A small mirror motor sits in a bore in a laser welding gun, and the bore's open end needs closing against dust and spatter.

- The gun's end face is 32 x 26 mm, with the 18 mm motor bore in its centre.
- Two M3 threads, 7.5 mm deep, lie on the long centre line, 12.5 mm to each side of the bore's axis.
- The motor ends 0.2 mm below the face. It is already located and must not be pressed.
- Its lead leaves on the axis through a rubber boot that is 5.5 mm across at the face. The lead gets its connector after this part is on.
- M3 x 8 screws are used elsewhere on the gun and are preferred.
- The only load is an occasional knock.
- 300 are needed a year.

Nothing here needs depth, so a flat plate is enough: 1.5 mm 5052-H32 sheet, cut by laser and tumbled. It rests on the gun's face and leaves the 0.2 mm over the motor free.

The plate is 32 x 24 mm. It is full length because the screws stand near the ends, and 1 mm short of the face on each long side, so a small shift in the holes doesn't make it overhang there. The corners have 1.5 mm radii.

A 6 mm hole in the centre passes the 5.5 mm boot with 0.25 mm all round, which leaves little room for dust. Two 3.4 mm holes, 25 mm apart, take the screws, with 1.8 mm of metal left outside each. An M3 x 8 screw goes 6.5 mm into the 7.5 mm thread, so it clamps before it bottoms.

CAD program (CadQuery, mm):

```python
"""Motor cover."""

import cadquery as cq

CLEAR = {3: 3.4, 4: 4.5, 5: 5.5, 6: 6.6, 8: 9}
GUN_THICK = 32
MOTOR_WIDTH = 26
COVER = 1.5
COVER_SCREWS = 25
COVER_POINTS = [(side * COVER_SCREWS / 2, 0) for side in (-1, 1)]

result = (
    cq.Workplane("XY")
    .box(GUN_THICK, MOTOR_WIDTH - 2, COVER, centered=(True, True, False))
    .edges("|Z")
    .fillet(1.5)
    .workplane(origin=(0, 0, 0))
    .circle(3)
    .pushPoints(COVER_POINTS)
    .circle(CLEAR[3] / 2)
    .cutThruAll()
)
```
